A wall is needed between the greased gears and the motor of a robot joint. It also carries the rotor's front bearing. The datum is a ledge in the housing, facing forward.

- Housing bore: 44 mm (JS7) ahead of the ledge, 42.4 mm for 1 mm behind it.
- The fixed ring gear, 44 mm outside with tooth roots on 40.25 mm, must rest 1.1 mm ahead of the ledge.
- A carrier 33 mm across turns 0.2 mm ahead of the ledge, and can float 0.25 mm further back. Its planets sweep 40 mm across and, with all float taken up, reach back to 1.05 mm ahead of the ledge.
- Bearing: 19 mm outside, 5 mm wide, from 5 to 10 mm behind the ledge. A spring pushes it forward with 20 N. Its seat must lie within 0.02 mm of the axis of the wall's own fit in the housing.
- A 13 mm pinion passes through the middle.
- The rotor turns around the bearing, with a 22.2 mm bore that is closed by a web 12.1 mm behind the ledge.
- The live winding begins 1.65 mm behind the ledge, outside a radius of 16.5 mm.
- A self-adhesive PET film, 48 mm across with a 31.2 mm bore and 0.15 mm thick, lies over the rear of the wall and of the housing round it, 1 mm behind the ledge.
- 1,500 a year.

The bearing lies inside the rotor, so the plate becomes a thin disc with a hub reaching backward. I turn it from 6061-T6.

The rim is 43.98 mm across and sits on the ledge. Its front face stands 1.1 mm ahead and stops the ring gear. The spring pushes the plate forward, off the ledge, so retaining compound round the rim holds it: 20 N over 97 mm² is only 0.2 N/mm². The rim and the bearing seat are cut in one chucking, which is how the seat stays within 0.02 mm of the rim's axis.

A 35 mm recess clears the carrier by 1 mm a side and 0.4 mm at its end, or 0.15 mm when it floats back. A 40.5 mm relief, 0.4 mm deep, clears the planets by 0.25 mm a side and at least 0.35 mm at their ends. The wall under the recess is 0.8 mm thick and ends 1 mm behind the ledge, short of the winding.

The hub is 21.4 mm outside, 0.4 mm clear of the rotor's bore, with 1.2 mm of wall round the bearing. A 0.8 mm lip with a 16 mm bore stops the bearing's outer ring against the spring and lets the pinion through.

The plate is anodised, but that coat is thin and scratches through, so I don't count it as insulation. The PET film on the wall's rear insulates it from the winding, with 0.5 mm of air between them.

CAD program (OpenSCAD, mm):

```openscad
// Bearing plate. The wall between gears and motor, with the rotor's front bearing seat.
// Z is the joint's axis and points forward; the housing's ledge lies at z = -22.4.

$fn = 192;

lead_in = 0.3;
edge = 0.2;
slip = 0.02;
ball_d = 19;
ball_w = 5;
gear_d = 44;
gear_end_z = -21.3;
ledge_z = -22.4;
wall_z = -23.4;
hub_d = 21.4;
hub_lip_bore = 16;
front_ball_z = -27.4;
plate_t = 0.8;
plate_recess_d = 35;
plate_step_d = 41.6;
plate_relief_d = 40.5;
plate_relief_z = -21.7;

rim_r = (gear_d - slip) / 2;
hub_end_z = front_ball_z - ball_w;

// Outlines as [radius, z], from the front to the back
bearing_plate_outside = [
    [rim_r - edge, gear_end_z],
    [rim_r, gear_end_z - edge],
    [rim_r, ledge_z + edge],
    [rim_r - edge, ledge_z],
    [plate_step_d / 2, ledge_z],
    [plate_step_d / 2, wall_z + edge],
    [plate_step_d / 2 - edge, wall_z],
    [hub_d / 2, wall_z],
    [hub_d / 2, hub_end_z + edge],
    [hub_d / 2 - edge, hub_end_z]
];

bearing_plate_inside = [
    [plate_relief_d / 2, gear_end_z],
    [plate_relief_d / 2, plate_relief_z],
    [plate_recess_d / 2, plate_relief_z],
    [plate_recess_d / 2, wall_z + plate_t],
    [ball_d / 2 + edge, wall_z + plate_t],
    [ball_d / 2, wall_z + plate_t - edge],
    [ball_d / 2, front_ball_z + plate_t],
    [hub_lip_bore / 2, front_ball_z + plate_t],
    [hub_lip_bore / 2, front_ball_z],
    [ball_d / 2, front_ball_z],
    [ball_d / 2, hub_end_z + lead_in],
    [ball_d / 2 + lead_in, hub_end_z]
];

// The sketch that a turned piece is revolved from.
module half_section(outside, inside) {
    back = [for (i = [len(inside) - 1 : -1 : 0]) inside[i]];
    polygon(concat(outside, back));
}

module bearing_plate() {
    rotate_extrude()
        half_section(bearing_plate_outside, bearing_plate_inside);
}

bearing_plate();
```
